Head of a toy astronaut: a white helmet with a black visor. Two-colour moulding isn't available, so the visor is a separate piece.

Datum: the centre of the neck's top face, front toward -y.

1. The neck carries a peg 3.6 mm in diameter and 2.2 mm high, standing on the datum.
2. The visor is an oval plug, 9.2 mm wide and 6.8 mm high, centred 4.7 mm above the datum. Its flat back rests 2.8 mm in front of the neck's axis.
3. The neck's top is 34.4 mm above the soles, and the figure may be at most 50 mm tall.
4. Both joints are permanent. A child will handle and drop the figure, so no sharp edges.
5. 100,000 a year.

A solid ABS head would sink as it cools, so it has to be hollow, and the visor offers the way in. I core the helmet through the face. The visor then plugs the opening and hides it.

The outside is 12 x 11 x 10.4 mm with every edge rounded to 4.4 mm, which makes it nearly a ball and brings the figure to 44.8 mm. The visor's recess is oval, 0.1 mm larger than the visor for cement. Behind it a smaller core, 7.4 x 4.6 mm, runs 6 mm deeper. The step between the two is the ledge that the visor's back rests on.

The neck hole is 3.7 mm, again 0.1 mm over its peg, and runs up into the core. A pin slide forms it from below, while the rest of the tool opens front to back.

CAD program (FreeCAD, mm):

```python
"""Figure helmet, centred on the origin; the neck's top, the datum, lies at z = -5.2."""

import math

import FreeCAD as App
import Part
from FreeCAD import Vector

CEMENT_PLAY = 0.1  # added to the neck hole's diameter, and to the width and height of the visor's recess
SHUT_OFF = 3  # where steel meets steel
NECK_PEG = (3.6, 2.2)
HELMET, HELMET_R = (12, 11, 10.4), 4.4
VISOR, VISOR_DROP, VISOR_SEAT = (9.2, 6.8), 0.5, 2.7
HELMET_CORE = (7.4, 4.6, 6)  # cored out through the face


def helmet_shape():
    box = Part.makeBox(*HELMET, Vector(-HELMET[0] / 2, -HELMET[1] / 2, -HELMET[2] / 2))
    return box.makeFillet(HELMET_R, box.Edges)


def slot_wire(half, r, y):
    a, b = Vector(-half, y, r), Vector(half, y, r)
    c, d = Vector(half, y, -r), Vector(-half, y, -r)
    return Part.Wire([
        Part.LineSegment(a, b).toShape(),
        Part.Arc(b, Vector(half + r, y, 0), c).toShape(),
        Part.LineSegment(c, d).toShape(),
        Part.Arc(d, Vector(-half - r, y, 0), a).toShape(),
    ])


def helmet_room():
    seat = VISOR_SEAT - HELMET[1] / 2
    centre = Vector(0, seat, -VISOR_DROP)
    ellipse = Part.Ellipse(
        centre + Vector((VISOR[0] + CEMENT_PLAY) / 2, 0, 0),
        centre + Vector(0, 0, (VISOR[1] + CEMENT_PLAY) / 2),
        centre,
    )
    # runs out past the front of the helmet
    visor = Part.Face(Part.Wire([ellipse.toShape()])).extrude(Vector(0, -2 * VISOR_SEAT, 0))

    width, height, depth = HELMET_CORE
    half, r = (width - height) / 2, height / 2
    r_end = r - depth * math.tan(math.radians(SHUT_OFF))
    core = Part.makeLoft([slot_wire(half, r, seat), slot_wire(half, r_end, seat + depth)], True, True)
    return visor.fuse(core)


neck = Part.makeCylinder((NECK_PEG[0] + CEMENT_PLAY) / 2, HELMET[2], Vector(0, 0, -HELMET[2]))

result = helmet_shape().cut(helmet_room()).cut(neck)
Part.show(result)
```
